A lit paw print on a robot's shoulder cap shows status and works as a touch key. The cap is black polycarbonate, 2 mm thick, with a flat inner face of Ø74 mm. Seen from the cap's centre, it has a Ø34.2 window at (−13, 0) and three of Ø15.2 at (21, 0) and (12, ±20.5). Four Ø4.7 posts at (−12, ±26) and (26, ±14) carry a lamp board 6 mm behind that face; the key's spring, Ø12 mm, presses behind the big window. Light must fill the whole paw, its surface should lie flush with the cap, no fastener may show, and splashes must stay out. One goes into each of 1,000 arms a year.

Four separate windows would mean four small parts and four seals. One disc with four raised pads fills them all, and a single weld can seal it, round its edge and round the posts that pass through it. It is red, but polycarbonate like the cap, so the two can be welded ultrasonically.

The disc is Ø69 mm and 1.5 mm thick. The pads rise 2 mm, flush with the cap's outside, with 0.1 mm of play round their roots. Each is cored from behind, which keeps the wall at 1.5 mm: it moulds without sink marks, glows evenly and brings the key's spring close to the finger.

Holes of Ø4.9 mm clear the posts. A ridge 0.3 mm high on a 33.3 mm radius runs outside all pads and posts. It melts first and makes one closed weld. Alone, that doesn't keep splashes out: the post holes lie inside this weld, so water that enters round a pad would run between disc and cap to the 0.1 mm gap round each post, and through it to the lamp board. Each of the four holes therefore has a ridge of its own, 0.3 mm high and 0.6 mm wide on a 3 mm radius, welded in the same stroke. Its foot stands 0.25 mm clear of the hole and at least 0.17 mm clear of the outer ridge.

CAD program (FreeCAD, mm):

```python
"""Paw lens."""

import math
import FreeCAD as App
import Part
from FreeCAD import Vector

CAP_WALL = 2
PAW = [((-13, 0), 17), ((21, 0), 7.5), ((12, 20.5), 7.5), ((12, -20.5), 7.5)]
LAMP_POSTS = [(-12, 26), (-12, -26), (26, 14), (26, -14)]
LAMP_R = 34.5
LENS_T = 1.5
WELD_R, WELD_RIDGE = 33.3, 0.3  # the lens's energy director rings pads and posts; it is drawn as moulded, and melts into the cap
POST_WELD_R = 3  # a smaller one round each post's hole stops water that enters round a pad


def turned(profile, x=0, y=0):
    """Corners (r, z) of a profile, turned about the vertical axis through (x, y)."""
    corners = [Vector(x + r, y, z) for r, z in profile]
    face = Part.Face(Part.makePolygon(corners + corners[:1]))
    return face.revolve(Vector(x, y, 0), Vector(0, 0, 1), 360)


def drafted(r, height, angle=1.0, base=Vector(0, 0, 0)):
    """A boss or core pin that narrows away from its root of radius r."""
    tip = r - height * math.tan(math.radians(angle))
    return Part.makeCone(r, tip, height, base)


lens = drafted(LAMP_R, LENS_T, 2)
pads = [drafted(r, CAP_WALL, 1, Vector(x, y, LENS_T)) for (x, y), r in PAW]
lens = lens.multiFuse(pads).removeSplitter()

pockets = [drafted(r - LENS_T, CAP_WALL, 3, Vector(x, y, 0)) for (x, y), r in PAW]
holes = [Part.makeCylinder(4.9 / 2, LENS_T, Vector(x, y, 0)) for x, y in LAMP_POSTS]
for tool in pockets + holes:
    lens = lens.cut(tool)

ridges = [turned([(WELD_R - WELD_RIDGE, LENS_T), (WELD_R + WELD_RIDGE, LENS_T), (WELD_R, LENS_T + WELD_RIDGE)])]
for x, y in LAMP_POSTS:
    ridges.append(turned([(POST_WELD_R - WELD_RIDGE, LENS_T), (POST_WELD_R + WELD_RIDGE, LENS_T), (POST_WELD_R, LENS_T + WELD_RIDGE)], x, y))

result = lens.multiFuse(ridges).removeSplitter()
Part.show(result)
```
